Lint must be kept out of the wedge drive in the middle of a small gripper, and technicians must get at its grease once a year. The opening is a slot 6 mm wide along x in a flat aluminium top, 24 mm across; take the centre of that top as datum. Below it the wedge rises to z = -0.2 and the jaws' inner ends pass at z = -0.3, while the jaws' raised faces start at x = ±7.9 when closed and carry fingers at z = 1.0, which may reach over the middle. It bears no load beyond handling, and we need 1,500 a year.

Only 1 mm lies between the housing's top and the fingers, so this is a flat sheet with nothing standing out of it. Stainless 304, 0.61 mm thick, stays stiff enough over a 6 mm slot and needs no paint. It is laser cut, countersunk, tumbled and passivated, without any tool of its own.

The sheet is 15.2 mm long, which leaves 0.3 mm to each closed jaw, and 22 mm wide, with corners of 3 mm radius.

Two countersunk M2.5 screws hold it, set diagonally at (4.5, 8) and (-4.5, -8) mm, clear of the slot. Two are enough for a cover without load, and they make the yearly greasing quick. The heads are deeper than the sheet, so its holes open to 4.4 mm and the cones reach on into countersinks in the housing. The heads end flush, 0.39 mm below the fingers.

The part in FreeCAD (millimetres):

```python
"""Top cover."""

import FreeCAD as App
import Part
from FreeCAD import Vector

COVER_W, COVER_R = 22, 3
COVER_L = 15.2
COVER_T = 0.61  # the stock gauge next above 0.5
COVER_SCREWS = [(4.5, 8), (-4.5, -8)]
COVER_SINK = 5.2
COVER_HOLE = 4.4

cover = Part.makeBox(COVER_L, COVER_W, COVER_T, Vector(-COVER_L / 2, -COVER_W / 2, 0))
corners = [e for e in cover.Edges if abs(e.CenterOfMass.z - COVER_T / 2) < 1e-6]
cover = cover.makeFillet(COVER_R, corners)

for x, y in COVER_SCREWS:
    hole = Part.makeCylinder(COVER_HOLE / 2, COVER_T, Vector(x, y, 0))
    # 90 degree countersink: as deep as its radius
    sink = Part.makeCone(0, COVER_SINK / 2, COVER_SINK / 2, Vector(x, y, COVER_T - COVER_SINK / 2))
    cover = cover.cut(hole).cut(sink)

result = cover
Part.show(result)
```
